Please close the top of the crane's mast and give the rope head something to bolt to.

The mast is a welded box, 480 mm wide and 680 mm deep outside, with 6 mm walls and a 20 mm outside radius on its two rear corners. Its front wall stands 60 mm back between the side walls. Take the middle of the mast's front edge, in line with the front edges of the side walls, as the datum.

The head comes as a unit on a 20 mm base plate of nearly the same outline. Its six clearance holes for M16 are at x = -208 and -72 with y = 130 and 570, and at x = 190 with y = 300 and 620. Nobody can reach inside the mast to hold a nut.

In normal lifting the head presses down with 22 kN over a patch 190 × 300 mm centred at x = -140, y = 350, and on the right a rope pulls it down with 11 kN at x = 140, 145 mm in front of the datum. During erection the upper mast, roughly 1 t, hangs from eye bolts at this end. Forty a year.

With no access from inside, the piece itself must hold the threads. It is a flat S355 plate, 20 mm thick, so an M16 screw gets 20 mm of thread, 1.25 times its diameter. The same threads take the eye bolts during erection.

The thickness also has to carry the head between the mast's side walls. The 22 kN patch is centred 94 mm from the left wall. As a simple beam over 468 mm that gives 1.7 kN·m. Two 20 mm plates, each 300 mm wide, share it at 43 MPa.

The rope on the right tips the head forward about the mast's front wall. If the screw at x = 190, y = 300 holds it alone, it pulls with 11 × 205 / 240 = 9.4 kN, about 12 MPa of shear in its 20 mm of thread.

The outline follows the mast, 480 × 680 mm with 20 mm rear corners, so nothing sticks out past the sides or the back. In front it roofs the 60 mm recess before the front wall. The plate has no opening: it closes the box and stiffens its end.

Laser cutting gives the outline and pilot holes. The threads are drilled and tapped in a jig after the plate is welded on, because welding would pull them out of place.

The part in FreeCAD (millimetres):

```python
"""Mast cap."""

import FreeCAD as App
import Part
from FreeCAD import Vector

MAST_W, MAST_DEEP, MAST_WALL, MAST_BEND = 480, 680, 6, 14
ROPE_R = 140
HEAD_T = 20
HEAD_BOLT_X, HEAD_BOLT_Y = 68, (130, 570)  # two ahead of the 22 kN patch and two behind it, either side of its middle
HEAD_BOLTS = [(s * HEAD_BOLT_X - ROPE_R, y) for s in (-1, 1) for y in HEAD_BOLT_Y] + [(190, 300), (190, 620)]

plate = Part.makeBox(MAST_W, MAST_DEEP, HEAD_T, Vector(-MAST_W / 2, 0, 0))
corners = [e for e in plate.Edges if e.BoundBox.ZLength > HEAD_T / 2 and e.CenterOfMass.y > MAST_DEEP / 2]
plate = plate.makeFillet(MAST_BEND + MAST_WALL, corners)
for x, y in HEAD_BOLTS:
    plate = plate.cut(Part.makeCylinder(16 / 2, HEAD_T, Vector(x, y, 0)))

result = plate
Part.show(result)
```
